A servo reads its position from a potentiometer in line with the output shaft, and I need the link between the two. Any play in it becomes position error, and it mustn't push on the potentiometer along the axis. It has to fit in one angular position only.

Z 0 is the face of the potentiometer's bushing. Its shaft, 3.00 mm with one flat 1.00 mm from the axis, reaches Z 2.2. The output shaft's tang, 3.12 mm with one flat 1.02 mm from the axis, comes down from a 4 mm shoulder at Z 4.5 to Z 2.5, and floats 0.15 mm. Both flats face the same way. The link turns 200° at most in a 6 mm bore. The torque is only the potentiometer's friction. 50,000 a year, -10 to 50 °C.

The load is tiny, so what matters is a fit without play that still slides on one side. Acetal is springy and slides well on metal, and a plain sleeve moulds in one shot.

The sleeve is 4.2 mm long. Pushed up to the shoulder, it stays 0.3 mm off the potentiometer's bushing, more than the shaft's float, so it never presses on it.

The bore is 3.1 mm with a flat 1.00 mm from the axis. Opposite the flat, two small ribs stand 1.48 mm from the axis and press each shaft against it. The larger tang is squeezed by 0.08 mm at the ribs and holds the sleeve; the 3.00 mm shaft by only 0.02 mm, so at exactly these sizes it slides without play.

That 0.02 mm alone is too little. A moulded bore this small scatters by about ±0.03 mm, and the tang spreads the sleeve a little, so some would be loose; a gap of 0.01 mm at the flat already lets the shaft turn 0.5° each way. Most of that scatter lies between one cavity and the next, while a single one repeats within about ±0.01 mm. So all sleeves come from one cavity, which is enough for 50,000 a year, and its core is set to real shafts before the series.

The 1.48 mm is the size the core starts from, as its two rib grooves can be deepened but not filled. They are deepened in steps of 0.01 mm until sleeves pressed on a tang have no play on the thinnest shaft and still slide on the thickest. A bore that comes out 0.03 mm too far from the axis takes the grooves to 1.45 mm, and the tang's spread takes them a little further. If the first sleeves are too tight, the core is made anew with shallower grooves.

Outside it is 5.2 mm, which leaves 0.4 mm round it in the bore. The outside has a flat too, which keeps the wall even and shows the position. Both ends are alike, with chamfered mouths.

The model, in CadQuery:

```python
"""Coupler. A sleeve with one flat, inside and out, alike at both ends; two ribs press tang and shaft against that flat.

Its end on the potentiometer's side is on z = 0, which is 0.3 above the bushing's face (Z 0.3 in the brief).
"""

import math

import cadquery as cq

DRAFT = 0.5
LEAD_IN = 0.3
PRESS = 0.02
CRUSH = 0.1
CRUSH_R = 0.3
COUPLER_D = 5.2
COUPLER_H = 4.2
COUPLER_PLAY = 0.1
POT_SHAFT_D = 3
POT_FLAT = 1


def flatted(d, flat):
    """A shaft's section with one flat, on +X."""
    y = math.sqrt((d / 2) ** 2 - flat**2)
    return cq.Workplane("XY").moveTo(flat, y).threePointArc((-d / 2, 0), (flat, -y)).close()


coupler = flatted(COUPLER_D, POT_FLAT + (COUPLER_D - POT_SHAFT_D) / 2).extrude(COUPLER_H, taper=DRAFT)

# The ribs' starting size; their grooves in the mould's core are then set to real shafts
ribs = (
    cq.Workplane("XY")
    .polarArray(POT_SHAFT_D / 2 - PRESS + CRUSH_R, 135, 90, 2)
    .circle(CRUSH_R)
    .extrude(COUPLER_H)
)
bore = flatted(POT_SHAFT_D + COUPLER_PLAY, POT_FLAT).extrude(COUPLER_H).cut(ribs)

mouth = flatted(POT_SHAFT_D + 2 * LEAD_IN, POT_FLAT + LEAD_IN - PRESS).extrude(LEAD_IN + CRUSH, taper=45)
far_mouth = mouth.rotate((0, 0, COUPLER_H / 2), (1, 0, COUPLER_H / 2), 180)

result = coupler.cut(bore).cut(mouth).cut(far_mouth)
```
